The spray pump of a small drone hangs between the two rear legs. This part carries it.

- Two clamps on the legs face each other. Each has a plain 16.2 mm bore running from 145 to 165 mm from the middle, where it ends blind, and an upright M3 screw through it at 154 mm.
- Two hangers for 16 mm round stock grip the part at the middle and 40 mm to one side.
- Hanging mass: 0.5 kg with plate, meter and fittings.
- The pump turns at 3,000 rpm. The part mustn't resonate with it.
- Washed daily; wet with chemicals.
- Low weight. 150 a year.

Weight is no challenge here; the pump's 50 Hz is. Between the clamps the span is 290 mm. A 16 x 1 mm tube has I = 1,331 mm⁴, so with 0.5 kg at its middle and free ends it bounces at √(48EI/mL³)/2π = 98 Hz, nearly twice the pump's speed. The plain bores don't grip the tube, so they add nothing to that, and 98 Hz lies almost on 100 Hz, where a pump at this speed shakes too. I therefore bond the ends into the bores, which lifts the figure toward the 195 Hz of rigidly held ends. A solid bar would weigh 4.3 times as much for 2.4 times the stiffness, which isn't needed.

I take drawn 7075-T6 tube and saw it to 330 mm at most, which fills both clamp bores to their blind ends. Up to 0.5 mm short does no harm; with a longer tube the screws could miss their holes. A jig drills one 3.4 mm hole through both walls at 154 mm each side of the middle. The clamps' screws pass through them, so the tube can neither slide out nor turn over under the pump's weight. Alone they would leave it 0.2 mm of play along and 1.4° round, either way, and the pump would make it rattle and wear. Epoxy in both bores, put in as the clamps go on, takes up that play. It must set with the clamps on the legs: on the bench they could set out of line, and then not go on. The hangers need no holes. Bare 7075 would pit in the spray and the daily wash, so the tube is anodised after drilling, inside too.

The model, in build123d:

```python
"""Cross tube. z runs along it from one end, so its middle is at z = 165, and x is upright on the drone."""

from build123d import *

CLEAR = {3: 3.4, 4: 4.5, 5: 5.5, 6: 6.6}  # clearance holes, ISO 273 medium
ROD_D, ROD_WALL = 16, 1
CROSS_END = 165
CROSS_SCREW = 154


def drilled(point, way, d, depth):
    """A round hole from point along way."""
    return Solid.make_cylinder(d / 2, depth, Plane(point, z_dir=way))


def tube(d, wall, length):
    with BuildPart(mode=Mode.PRIVATE) as body:
        with BuildSketch():
            Circle(d / 2)
            Circle(d / 2 - wall, mode=Mode.SUBTRACT)
        extrude(amount=length)
    return body.part


def cross_drilled(d, wall, length, holes):
    """A tube along z from 0, with holes (z, way, diameter) through both walls."""
    with BuildPart() as rod:
        add(tube(d, wall, length))
        add([drilled(Vector(0, 0, z) - Vector(way) * d, way, size, 2 * d) for z, way, size in holes], mode=Mode.SUBTRACT)
    return rod.part


CROSS_TUBE = (ROD_D, ROD_WALL, 2 * CROSS_END, [(CROSS_END + side * CROSS_SCREW, (1, 0, 0), CLEAR[3]) for side in (1, -1)])

result = cross_drilled(*CROSS_TUBE)
```
